- Covers one side of an L-shaped arm of cast aluminium on an X-ray stand; a second cover meets it at the casting's mid-plane, y = 0.
- Datum: x forward from the arm's upright swivel axis, z up from a bearing axis at z = 0. The casting is 300 mm wide. Its beam fills z 1,270 to 1,412 back to x −958. Its post curves down through x −990 to −1,165 near z 1,100 and x −1,240 to −1,395 near z 665, to x −1,492.
- Supports with M5 threads end at y −170: (x, z) = (−1,418, 275), (−1,375, 530), (−1,110, 1,020), (−300, 1,341), (−820, 1,341).
- A hose elbow mounts at (−1,412, 365): 50 mm passage, M5 screws 57 mm either side.
- A hub cover begins at x −212. A round bearing housing, 360 mm across, needs the foot open below z 200.
- Knocks, daily disinfectant.
- 200 a year.

This is a shell about 1.3 m long and 174 mm deep, needed 200 times a year. Thermoformed ABS over a single tool suits that; an injection mould of this size would not.

The sheet is 5 mm, so its outer face lies at y −175 when it rests on the supports. The walls lean 3° to leave the tool, and the outer edge is rounded by 18 mm. The outline starts 17 mm outside the casting; after draft and wall, about 4 mm of air remains at the casting's tightest edge. The rim stops 1 mm short of the mid-plane, which leaves an even 2 mm joint with the other half.

The router opens the front end at x −212 and the foot at z 232, above the bearing housing. One round screw hole and four slots match the supports, and a 50 mm hole with two screw holes takes the elbow. A low step runs along the top.

Five round holes wouldn't allow for warmth. ABS grows about 0.07 mm per metre and degree more than the aluminium, and the outermost supports lie 1.54 m apart, so a change of 5 °C would use up the 0.5 mm of play that 5.5 mm holes leave M5 screws. After that the cover would bow, or its screws no longer find their threads. So only the hole at (−1,110, 1,020) is round, and the other four are slots of 5.5 by 7 mm that point to it. They give 1 mm each way, enough for 16 °C at the farthest support, and the screw heads still cover them. The five screws are tightened only lightly, so that the cover can slide under their heads. A nylon patch on their threads keeps them from working loose as the stand moves; liquid thread locker could crack the ABS.

The part in CadQuery (millimetres):

```python
"""Near L arm cover."""

import math
import cadquery as cq

CLEARANCE = 5.5
COVER_DRAFT = 3
LARGE_WALL = 5
COVER_GAP = 2  # between the trimmed rims of a near and a far cover
ARM_HALF, ARM_EDGE, ARM_COVER_END, ARM_COVER_FOOT = 175, 18, -212, 232
ARM_OUTLINE = [(-100, 1429, 45), (-645, 1429, 20), (-675, 1452, 35), (-905, 1452, 35), (-935, 1429, 20), (-1098, 1429, 40), (-1144, 1172, 400), (-1409, 703, 900), (-1509, 341, 500), (-1509, 130, 45),
               (-1331, 130, 45), (-1331, 328, 400), (-1251, 626, 800), (-991, 1017, 500), (-938, 1253, 20), (-100, 1253, 45)]
BEAM_Z = (1270, 1412)
POST_WINDOW = (-1412, 365)
POST_PILLARS = [(-1418, 275), (-1375, 530), (-1110, 1020)]
BEAM_BOSSES = (-300, -820)
ELBOW_SCREWS = 57
COVER_SLOT = 7  # the length of the slots in which the cover outgrows the casting
BEAM_MID = sum(BEAM_Z) / 2


def side(y):
    """The plane of a side view, with x and z."""
    return cq.Workplane("XZ", origin=(0, y, 0))


def outline(plane, corners, by=0):
    """A closed wire from counterclockwise corners (x, y, radius), with its edge moved outward."""
    arcs, count = [], len(corners)
    points = [cq.Vector(x, y, 0) for x, y, _ in corners]
    up = cq.Vector(0, 0, 1)
    for k, (p, (_, _, r)) in enumerate(zip(points, corners)):
        a, b = (p - points[k - 1]).normalized(), (points[(k + 1) % count] - p).normalized()
        half = a.getAngle(b) / 2
        out_a, out_b = a.cross(up), b.cross(up)
        start = p - a * (r * math.tan(half)) + out_a * by
        middle = p + (b - a).normalized() * (r / math.cos(half) - r) + (out_a + out_b).normalized() * by
        end = p + b * (r * math.tan(half)) + out_b * by
        arcs.append([(v.x, v.y) for v in (start, middle, end)])
    wire = plane.moveTo(*arcs[0][0])
    for k, (start, middle, end) in enumerate(arcs):
        if k:
            wire = wire.lineTo(*start)
        wire = wire.threePointArc(middle, end)
    return wire.close()


# A thermoformed cover that rises from its rim on the plane
rim = -COVER_GAP / 2
deep = ARM_HALF - COVER_GAP / 2
skirt, lean = 12, math.radians(COVER_DRAFT)
skin = (
    outline(side(rim), ARM_OUTLINE)
    .extrude(deep, taper=COVER_DRAFT)
    .faces("<Y").edges().fillet(ARM_EDGE)
)
room = (
    outline(side(rim + skirt), ARM_OUTLINE, skirt * math.tan(lean) - LARGE_WALL / math.cos(lean))
    .extrude(deep - LARGE_WALL + skirt, taper=COVER_DRAFT)
    .faces("<Y").edges().fillet(ARM_EDGE - LARGE_WALL + 0.6)
)
cover = skin.cut(room)

# Trimmed ends of the beam and the post
cover = cover.cut(
    cq.Workplane().box(-ARM_COVER_END, 400, 600, centered=(False, True, False)).translate((ARM_COVER_END, 0, 1000))
)
cover = cover.cut(
    cq.Workplane().box(500, 400, ARM_COVER_FOOT, centered=(False, True, False)).translate((-1700, 0, 0))
)

# the last pillar's hole stays round, and the slots point to it
*sliding, fixed = [*((x, BEAM_MID) for x in BEAM_BOSSES), *POST_PILLARS]
inside = side(-ARM_HALF + LARGE_WALL + 0.6)
through = LARGE_WALL + 1.2
for x, z in sliding:
    angle = math.degrees(math.atan2(fixed[1] - z, fixed[0] - x))
    cover = cover.cut(inside.pushPoints([(x, z)]).slot2D(COVER_SLOT, CLEARANCE, angle).extrude(through))

# Elbow opening, its screws and the fixed screw
x, z = POST_WINDOW
cover = cover.cut(inside.pushPoints([(x, z)]).circle(50 / 2).extrude(through))
cover = cover.cut(
    inside.pushPoints([(x - ELBOW_SCREWS, z), (x + ELBOW_SCREWS, z), fixed])
    .circle(CLEARANCE / 2)
    .extrude(through)
)

result = cover
```
